Design the axle that takes torque from a worm wheel to one rear wheel of a pipe crawler, and to the gear that drives the other wheels on that side. We need 200 a year.

Stations are in mm along the axle from the crawler's middle plane:
- worm wheel with a 12.2 square bore, 2 to 40, in bearings of its own; the axle mustn't load them sideways
- gear with a 15.02 bore and a 5 mm keyway, teeth 70 to 79, its boss touching the next bearing
- ball bearings of 15 bore, 83 to 92 and 100 to 109
- lip seal for a 15 shaft, 111 to 118, slid on over the outer end
- wheel hub with a 12.04 square hole, 119.5 to 128, then a 2 mm floor with an M6 screw through it

Torque is 7.6 N m, 14 at the peak, and the wheel carries up to 150 N. Beyond the seal there is sewage and grit.

Grit under the seal's lips is what wears this axle, so it is stainless 420, which can be hardened at the seal track. It is turned, milled for its squares and key, induction hardened to 50 HRC at the track, then ground on journals and track.

A collar 19 across, from 92 to 100, keeps the two bearings apart. The gear's boss rests on the inner bearing, and a ring groove at 70 holds the gear from the other side.

Both ends are 11.96 square. In the worm wheel this leaves 0.12 of float each way, so it can turn the axle without the axle pressing on its bearings. In the hub the fit is close. At 14 N m a 12 square sees about 40 MPa in shear, so size isn't critical there. Short 45° ramps lead from the outer flats up to the round, so that the seal's lips climb them instead of catching on an edge. The outer end has an M6 thread for 10 of screw.

The part in build123d (millimetres):

```python
"""Drive axle."""

import math
from build123d import *

CUT = Mode.SUBTRACT
PITCH = {2: 0.4, 2.5: 0.45, 3: 0.5, 4: 0.7, 5: 0.8, 6: 1, 8: 1.25, 10: 1.5, 12: 1, 16: 1.5, 20: 1.5, 26: 1}  # ISO 261; fine from M12
TAP_DRILL = {2: 1.6, 2.5: 2.05, 3: 2.5, 4: 3.3, 5: 4.2, 6: 5, 8: 6.8, 10: 8.5, 12: 11, 16: 14.5, 20: 18.5}
GEAR_Y = (70, 79)
AXLE_D = 15
SQUARE = 12
AXLE_END = 128
SQUARE_FROM = 119.5
AXLE_BEARINGS = (83, 100)
KEY_W = 5
KEY_FLOOR = 4.5
GEAR_KEY = 76
GEAR_KEY_L = 10
WHEEL_END = 19
CASE_BACK = 21
DRIVE_Y = CASE_BACK


def outline(points):
    """A closed wire through corners (u, v) or (u, v, radius)."""
    corners = []
    for before, here, after in zip(points[-1:] + points[:-1], points, points[1:] + points[:1]):
        p, radius = Vector(*here[:2]), here[2] if len(here) > 2 else 0
        a, b = (Vector(*before[:2]) - p).normalized(), (Vector(*after[:2]) - p).normalized()
        half = math.radians(a.get_angle(b)) / 2
        run = radius / math.tan(half)
        corners.append((p + a * run, p + (a + b).normalized() * (radius / math.sin(half) - radius), p + b * run) if radius else (p, None, p))
    edges = []
    for (start, middle, end), following in zip(corners, corners[1:] + corners[:1]):
        edges += [Edge.make_three_point_arc(start, middle, end)] if middle is not None else []
        edges.append(Edge.make_line(end, following[0]))
    return Wire(edges)


def box(u0, u1, v0, v1, radius=0):
    return [(u0, v0, radius), (u1, v0, radius), (u1, v1, radius), (u0, v1, radius)]


def on(axis, at):
    """The sketch plane across an axis: (y, z) across X, (x, z) across Y, (x, y) across Z."""
    return {"X": Plane.YZ.offset(at), "Y": Plane.XZ.offset(-at), "Z": Plane.XY.offset(at)}[axis]


def way(axis, sign=1):
    return Vector(*(sign * (axis == name) for name in "XYZ"))


def prism(sketch, axis, start, end, mode=Mode.ADD):
    """Extrudes a face or a list of corners from one station to another."""
    face = Face(outline(sketch)) if isinstance(sketch, list) else sketch
    return extrude(on(axis, start) * face, abs(end - start), dir=way(axis, math.copysign(1, end - start)), mode=mode)


def turned(profile, mode=Mode.ADD, axis="Z"):
    """Revolves corners (radius, station)."""
    plane = Plane.XZ if axis == "Z" else Plane((0, 0, 0), (0, 1, 0), (0, 0, -1))
    return revolve(plane * Face(outline(profile)), Axis((0, 0, 0), way(axis)), mode=mode)


def stepped(*steps, bore=0, lead=0.5, mouth=0):
    """The profile of a shaft from (diameter, from, to) steps; lead and mouth: the chamfers of its ends and of its bore."""
    points = [p for d, a, b in steps for p in ((d / 2, a), (d / 2, b))]
    points = [p for p in points if points.count(p) == 1]
    (r0, z0), (r1, z1) = points[0], points[-1]
    ends = ([(r0 - lead, z0), (r0, z0 + lead)], [(r1, z1 - lead), (r1 - lead, z1)]) if lead else ([(r0, z0)], [(r1, z1)])
    return [(bore / 2 + mouth, z0), *ends[0], *points[1:-1], *ends[1], (bore / 2 + mouth, z1), *[(bore / 2, z1 - mouth), (bore / 2, z0 + mouth)] * bool(mouth)]


def tapped(d, screw):
    """The steps of a blind tapped hole that takes so much screw."""
    thread = math.ceil(2 * (screw + 1.5 * PITCH[d])) / 2
    return (d, thread), (TAP_DRILL[d], thread + math.ceil(3 * PITCH[d] + 0.2) / 2)


def holes(axis, start, sign, points, *steps, sunk=0):
    """Holes from a face, in steps of (diameter, depth from the face); sunk: the diameter of a 90 degree countersink."""
    profile, top = [(0, 0)], 0
    for d, depth in steps:
        profile += [(sunk / 2, 0), (d / 2, (sunk - d) / 2)] if sunk and not top else [(d / 2, top)]
        profile, top = profile + [(d / 2, depth)], depth
    tool = Solid.revolve(Plane.XZ * Face(outline(profile + [(0, top)])), 360, Axis.Z)
    add([Plane(on(axis, start).from_local_coords(p), z_dir=way(axis, sign)) * tool for p in points], mode=CUT)


def key_slot(station, length):
    return box(-KEY_W / 2, KEY_W / 2, station - length / 2 - 0.1, station + length / 2 + 0.1, KEY_W / 2 - 0.01)


def key_seat(station, length):
    prism(key_slot(station, length), "X", KEY_FLOOR, AXLE_D, CUT)


def flats(across, start, end, both=True):
    """Two flats on a shaft, or four that make a square."""
    for u, v in ((1, 0), (0, 1), (-1, 0), (0, -1))[::1 if both else 2]:
        prism(Rot(0, 0, math.degrees(math.atan2(v, u))) * Face(outline(box(across / 2, 20, -20, 20))), "Z", start, end, CUT)


CLIP_GROOVE = 1.1  # DIN 471, 15 mm shaft
DRIVE_SQUARE_TO = DRIVE_Y + WHEEL_END + 4


def axle_profile(start):
    return stepped((AXLE_D, start, GEAR_Y[0] - CLIP_GROOVE), (14.3, GEAR_Y[0] - CLIP_GROOVE, GEAR_Y[0]), (AXLE_D, GEAR_Y[0], AXLE_BEARINGS[0] + 9),
                   (19, AXLE_BEARINGS[0] + 9, AXLE_BEARINGS[1]), (AXLE_D, AXLE_BEARINGS[1], AXLE_END))


start = DRIVE_Y

flat = SQUARE / 2 - 0.02
ramp = Solid.extrude(on("Y", -AXLE_D) * Face(outline([(flat, SQUARE_FROM), (flat + 2, SQUARE_FROM - 2), (flat + 2, SQUARE_FROM)])), (0, 2 * AXLE_D, 0))
with BuildPart() as axle:
    turned(axle_profile(start))
    flats(2 * flat, SQUARE_FROM, AXLE_END)
    with PolarLocations(0, 4):  # the seal's lips climb these from the flats
        add(ramp, mode=CUT)
    if start < DRIVE_SQUARE_TO:
        flats(2 * flat, start, DRIVE_SQUARE_TO)
    key_seat(GEAR_KEY, GEAR_KEY_L)
    holes("Z", AXLE_END, -1, [(0, 0)], *tapped(6, 10))

result = axle.part
```
